A drone's radio gives off up to 3 W inside a closed nylon fuselage. It needs a part that passes this heat to the air stream of a small fan.

- The radio's flat metal can faces down and measures 29 mm across by 34 mm fore and aft. Its centre is the datum.
- Air flows fore and aft along the can, at up to 40 °C.
- Two cables leave about 17 mm free to the left and right of the datum. The fuselage floor is 28 mm below it.
- The can must stay below 85 °C.
- The part hangs from the can in flight, so it should weigh no more than 15 g.
- 150 a year.

The bare can has only 9.9 cm². With about 25 W/m²K from a gentle fan, 3 W would heat it by some 120 K, so it needs more surface.

I choose straight fins along the air stream, because such a section can be bought by the length and simply sawn. In 6063 it conducts well. The piece is 28 mm wide and 32 mm long, just inside the can's edges, so the whole base can be bonded.

Seven fins, 1.2 mm thick and 7 mm tall, stand on a 2 mm base. The gaps are 3.3 mm, open enough for a weak fan. Fins and floor together offer about 38 cm², so the rise is 3 / (25 x 0.0038) = 32 K, and the can reaches about 72 °C. The section of 115 mm² gives a mass of 10 g. Tumbling takes off the saw burrs.

The part in FreeCAD (millimetres):

```python
"""Heat sink. The origin is the middle of the bonded face's edge at one sawn end, and the can's centre lies half the length along z from there.
x is across, z runs along the air stream, and the fins point to +y, which is down in the drone."""

import FreeCAD as App
import Part
from FreeCAD import Vector

SINK_W, SINK_L, SINK_H, SINK_BASE, SINK_FIN, SINK_FINS = 28, 32, 9, 2, 1.2, 7
FIN_X = [k * (SINK_W - SINK_FIN) / (SINK_FINS - 1) - SINK_W / 2 for k in range(SINK_FINS)]
SINK_SECTION = [(SINK_W / 2, 0), (-SINK_W / 2, 0), *[p for x in FIN_X for p in ((x, SINK_BASE), (x, SINK_H), (x + SINK_FIN, SINK_H), (x + SINK_FIN, SINK_BASE))][1:-1]]

section = Part.makePolygon([Vector(x, y, 0) for x, y in SINK_SECTION + SINK_SECTION[:1]])
sink = Part.Face(section).extrude(Vector(0, 0, SINK_L))

result = sink
Part.show(result)
```
